- Sets the height of a small belt idler inside a robot's arm. Four per robot, 800 a year.
- It stands on the link's floor, and the idler's lower bearing rests on it: 8 mm bore, 16 mm outside, 5 mm wide. A second bearing sits directly on the first.
- The joint between the two bearings must lie 12.8 mm above the floor, where the belt's middle runs.
- A 7.98 mm pin passes through bearings and spacer and ends 0.5 mm above the floor.
- An M3 screw squeezes the stack through the pin's head with about 1.5 kN.
- It may touch only the bearing's inner ring, so nothing over 10.5 mm across at the top.

The belt's middle is at 12.8 mm and one bearing lies below it, so the length is 12.8 - 5 = 7.8 mm. The rest is a plain tube.

The bore is 8.1 mm, so it drops over the pin without binding. The outside is 10 mm, which keeps it on the inner ring and off the shields. Both outer edges have 0.3 mm chamfers, so either end can go up.

The pin stops short of the floor, so all the screw's force runs through this tube. The ring of contact at each end is 8.1 to 9.4 mm, about 18 mm², and 1.5 kN gives 84 MPa. That is easy for 303 stainless, which also turns, drills and parts off well from bar and needs no coating that would change the length.

The part in FreeCAD (millimetres):

```python
"""Idler spacer."""

import FreeCAD as App
import Part
from FreeCAD import Vector

LEAD_IN = 0.3
B688 = (8, 16, 5)
FLOOR = 5
FACE, BELT_UP = 9.6, 13  # the teeth begin BELT_UP above a link's underside
IDLER_D = 10
IDLER_UP = BELT_UP + FACE / 2 - B688[2] - FLOOR

spacer = Part.makeCylinder(IDLER_D / 2, IDLER_UP)
rims = [e for e in spacer.Edges if isinstance(e.Curve, Part.Circle)]
spacer = spacer.makeChamfer(LEAD_IN, rims)
bore = Part.makeCylinder((B688[0] + 0.1) / 2, IDLER_UP + 2, Vector(0, 0, -1))
spacer = spacer.cut(bore)

result = spacer
Part.show(result)
```
